- Upright tail surface that keeps a small foam aircraft pointing forward. One stands on each side of the rear deck.
- Needs at least 25 cm² of side area.
- Datum: front end of the fin's root line on the deck. The deck ends about 70.5 mm behind it, and the carton leaves 74 mm of height.
- It is fixed in a slot in the foam deck, from 16 to 62 mm behind the datum. The slot is 3.9 mm wide at the deck, 4.5 mm deep, and narrows 5° a side.
- Side load from the air at 8 m/s: up to 0.12 N, about 27 mm above the deck. It also gets knocked in landings and in the hand.
- The maker's tools open in two halves.
- 400,000 a year.

Light, and able to bend and come back: that points to EPP bead foam, steam-moulded lying flat and parted on the middle plane. Both faces are the same, so one tool serves left and right. The beads enter through the edge of the tab, where the mark is hidden.

The swept outline is 70.5 mm long at the root and 65.6 mm high, about 30 cm². It is 5.2 mm thick at the root and 3.8 mm at the tip, with a long bevel on the leading edge.

The tab fills the slot and wedges as it goes in. At the deck it is 46 x 3.9 mm, so the air load of 0.12 N x 27 mm = 3.2 N·mm gives only 0.03 MPa. The root spreads to 7.6 mm and covers the slot's edges.

The edges thin to about 1 mm, which beads may not fill well. That needs a moulding test.

The part in FreeCAD (millimetres):

```python
"""Fin, drawn lying flat: from the datum, x runs aft, y up from the deck and z across the thickness."""

import math
import FreeCAD as App
import Part
from FreeCAD import Vector

SIDES = (-1, 1)
FIN = [(0, 0, 0, 7), (48, 65.6, 2.5, 1.5), (68.5, 62.3, 2.5, 2), (71, 51, 12, 2), (70.5, 0, 0, 0.15)]
FIN_T = 5.2
FIN_TAPER = 0.6
FIN_BLEND = [(0, 1.2), (0.7, 0.4), (2.2, -0.2)]  # height over the root, and how far the fin spreads there
EDGE_ROUND = [(0.25, 0), (0.7, 0.3), (1, 1)]  # share of half the thickness, share of the bevel
TAB_FROM, TAB_LENGTH, TAB_DEPTH, TAB_T, TAB_TAPER = 16, 46, 4.5, 3.9, 5
VENT_SLITS, VENT_PITCH, VENT_WIDE, VENT_DEEP = (2.8, 4, 2.8), 1.3, 0.6, 0.25
FIN_VENTS = [(52, 55), (13, 5), (62, 8)]


def tan(degrees):
    return math.tan(math.radians(degrees))


def slot(length, width):
    """The outline of a slot along x, centred on the origin."""
    r = width / 2
    c = length / 2 - r
    return Part.Wire([
        Part.Arc(Vector(c, -r, 0), Vector(c + r, 0, 0), Vector(c, r, 0)).toShape(),
        Part.LineSegment(Vector(c, r, 0), Vector(-c, r, 0)).toShape(),
        Part.Arc(Vector(-c, r, 0), Vector(-c - r, 0, 0), Vector(-c, -r, 0)).toShape(),
        Part.LineSegment(Vector(-c, -r, 0), Vector(c, -r, 0)).toShape(),
    ])


def plate_plan(corners, share):
    """The outline of a fin or tailplane, each edge moved in by that share of its bevel."""
    points, lines = [Vector(c[0], c[1], 0) for c in corners], []
    for a, b, corner in zip(points, points[1:] + points[:1], corners):
        way = (b - a).normalize()
        lines.append((a + Vector(way.y, -way.x, 0) * (corner[3] * share), way))
    bends = []  # start, middle and end of each rounded corner
    for (p, u), (q, v), corner in zip(lines[-1:] + lines[:-1], lines, corners):
        point = p + u * ((q - p).cross(v).z / u.cross(v).z)
        radius, half_turn = corner[2], u.getAngle(v) / 2
        reach = radius * math.tan(half_turn)
        middle = point + (v - u).normalize() * (radius / math.cos(half_turn) - radius)
        bends.append((point - u * reach, middle, point + v * reach))
    edges = []
    for bend, following, corner in zip(bends, bends[1:] + bends[:1], corners):
        if corner[2]:
            edges.append(Part.Arc(*bend).toShape())
        edges.append(Part.LineSegment(bend[2], following[0]).toShape())
    return Part.Wire(edges)


def plate(corners, thick, taper=0):
    """A fin or tailplane with rounded edges; it thins by taper degrees a side toward its tip."""
    outlines = []
    for level, share in [(-level, share) for level, share in EDGE_ROUND[::-1]] + EDGE_ROUND:
        outline = plate_plan(corners, share)
        outline.Placement = App.Placement(Vector(0, 0, thick / 2 * level),
                                          App.Rotation(Vector(1, 0, 0), -taper * level))
        outlines.append(outline)
    return Part.makeLoft(outlines, True, True)


def surface_at(x, y, side):
    """The placement that touches the upper (1) or lower (-1) side of the fin over x, y."""
    turn = App.Rotation(Vector(1, 0, 0), -FIN_TAPER * side)
    if side < 0:
        turn = turn * App.Rotation(Vector(0, 1, 0), 180)
    return App.Placement(Vector(x, y, side * (FIN_T / 2 - y * tan(FIN_TAPER))), turn)


def vent_mark(place):
    slits = []
    for k, length in enumerate(VENT_SLITS):
        slit = Part.Face(slot(length, VENT_WIDE)).extrude(Vector(0, 0, 2 * VENT_DEEP))
        slit.translate(Vector(0, (k - 1) * VENT_PITCH, -VENT_DEEP))
        slits.append(slit)
    mark = Part.makeCompound(slits)
    mark.Placement = App.Placement(place.Base, App.Rotation(Vector(0, 0, 1), 45) * place.Rotation)
    return mark


def fin_blend():
    """The fin spreads into the deck at its root."""
    half, bevel, rear = FIN_T / 2, FIN[0][3], FIN[-1][0]
    outlines = []
    for y, out in FIN_BLEND:
        front = y * FIN[1][0] / FIN[1][1] - out / 2
        side = [(front, half * EDGE_ROUND[0][0] + out * 0.8), (front + bevel / 2, half * EDGE_ROUND[1][0] + out), (front + 1.5 * bevel, half + out),
                (rear - bevel, half + out), (rear - 1, half * EDGE_ROUND[1][0] + out / 3)]
        points = [Vector(x, y, -z) for x, z in side] + [Vector(x, y, z) for x, z in side[::-1]]
        outlines.append(Part.makePolygon(points + points[:1]))
    return Part.makeLoft(outlines, True, True)


def fin_tab(above):
    """The tapered tab under a fin, and so its slot; it starts that far above the fin's root."""
    outlines = []
    for y in (above, -TAB_DEPTH):
        outline = slot(TAB_LENGTH + 2 * y * tan(TAB_TAPER), TAB_T + 2 * y * tan(TAB_TAPER))
        outline.Placement = App.Placement(Vector(TAB_FROM + TAB_LENGTH / 2, y, 0),
                                          App.Rotation(Vector(1, 0, 0), 90))
        outlines.append(outline)
    return Part.makeLoft(outlines, True, True)


def make_fin():
    fin = plate(FIN, FIN_T, FIN_TAPER)
    for x, y in FIN_VENTS:
        for side in SIDES:
            fin = fin.cut(vent_mark(surface_at(x, y, side)))
    fin = fin.fuse(fin_blend())
    fin = fin.fuse(fin_tab(1))
    return fin.removeSplitter()


result = make_fin()
Part.show(result)
```
